- Pushes a soil probe straight down from a robot and pulls it up again. One a year.
- Datum: the pinion's axis; x toward the rack, y up; probe raised.
- Pinion: module 1.5, 18 teeth, 20°, 5 mm thick. Half a turn gives 42.4 mm of travel.
- A fixed guide key, 6 wide and 36 long with round ends, is centred at x 22.5, y 0. Washers on it leave 4.4 mm for the rack's thickness. Key and rack must also stop the travel at both ends.
- Probe: a board 20 wide, its upper edge at y −23, with M2 holes 6 mm lower and 6 mm to either side of x 22.5.
- The lower end passes a well 24 mm wide in the deck.
- Push: 10 N in work, 44 N if the servo stalls.
- Dust and damp soil.

Teeth, guide slot and probe seat all lie in one plane, so the rack is a flat 4 mm plate, printed in PETG lying down. The layers then run through the teeth, and damp does not swell it. It has 0.2 mm of play on each face.

Twelve teeth cover the travel and the mesh at both ends. If the servo stalls on a single tooth, 3.5 mm thick at its root and 3.4 mm high, the stress is 44 × 3.4 × 6 / (4 × 3.5²) = 18 MPa, which PETG bears.

The slot is 6.4 mm wide, 0.2 mm clear of the key at each side. Its length is the key plus the travel plus 0.4 mm, 78.8 mm in all, so its round ends are the stops. Walls of 3.9 mm remain beside it and 4.8 mm at the top.

The foot is 20 mm wide like the probe, 2 mm clear of the well at each side, with two 2.2 mm holes drilled to size.

CAD program (FreeCAD, mm):

```python
"""Probe rack."""

import math
import FreeCAD as App
import Part
from FreeCAD import Vector

M2_HOLE = 2.2
PROBE_AXIS = (165, 103)
PROBE_CLEARANCE = 20
MODULE = 1.5
PINION_TEETH = 18
PRESSURE_ANGLE = 20
BACKLASH = 0.4
PINION_R = MODULE * PINION_TEETH / 2
PROBE_STROKE = math.pi * PINION_R
GUIDE_X, GUIDE_W, GUIDE_BOLTS, GUIDE_PLAY = 22.5, 6, (-15, 15), 0.2
GUIDE_L = GUIDE_BOLTS[1] - GUIDE_BOLTS[0] + GUIDE_W
RACK_T = 4
RACK_TEETH = 12
PROBE_L, PROBE_W, PROBE_HOLES = 60, 20, [(-6, -6), (6, -6)]
PROBE_AT = (GUIDE_X, PROBE_CLEARANCE + PROBE_L - PROBE_AXIS[1])


def shifted(at, points):
    return [(at[0] + x, at[1] + y) for x, y in points]


# drawn stowed, about the pinion's axis
pitch, root, slope = math.pi * MODULE, PINION_R + 1.25 * MODULE, math.tan(math.radians(PRESSURE_ANGLE))
half, top = (pitch - BACKLASH) / 4, GUIDE_L / 2 + PROBE_STROKE + 5

outline = shifted(PROBE_AT, [(-PROBE_W / 2, -12), (-PROBE_W / 2, 0), (root - GUIDE_X, 0)])
for k in range(RACK_TEETH):
    outline += shifted((0, (k - 1.5) * pitch), [
        (root, -half - 1.25 * MODULE * slope), (PINION_R - MODULE, MODULE * slope - half),
        (PINION_R - MODULE, half - MODULE * slope), (root, half + 1.25 * MODULE * slope)])
outline += [(root, top), (2 * GUIDE_X - root, top)]
outline += shifted(PROBE_AT, [(GUIDE_X - root, 0), (PROBE_W / 2, 0), (PROBE_W / 2, -12)])
outline.append(outline[0])
rack = Part.Face(Part.makePolygon([Vector(x, y, 0) for x, y in outline])).extrude(Vector(0, 0, RACK_T))

# guide slot
slot_r = GUIDE_W / 2 + GUIDE_PLAY
low, high = GUIDE_BOLTS[0], GUIDE_BOLTS[1] + PROBE_STROKE
left, right = GUIDE_X - slot_r, GUIDE_X + slot_r
slot = Part.Wire([
    Part.LineSegment(Vector(right, low, 0), Vector(right, high, 0)).toShape(),
    Part.Arc(Vector(right, high, 0), Vector(GUIDE_X, high + slot_r, 0), Vector(left, high, 0)).toShape(),
    Part.LineSegment(Vector(left, high, 0), Vector(left, low, 0)).toShape(),
    Part.Arc(Vector(left, low, 0), Vector(GUIDE_X, low - slot_r, 0), Vector(right, low, 0)).toShape(),
])
rack = rack.cut(Part.Face(slot).extrude(Vector(0, 0, RACK_T)))

for x, y in shifted(PROBE_AT, PROBE_HOLES):
    rack = rack.cut(Part.makeCylinder(M2_HOLE / 2, RACK_T, Vector(x, y, 0)))

result = rack
Part.show(result)
```
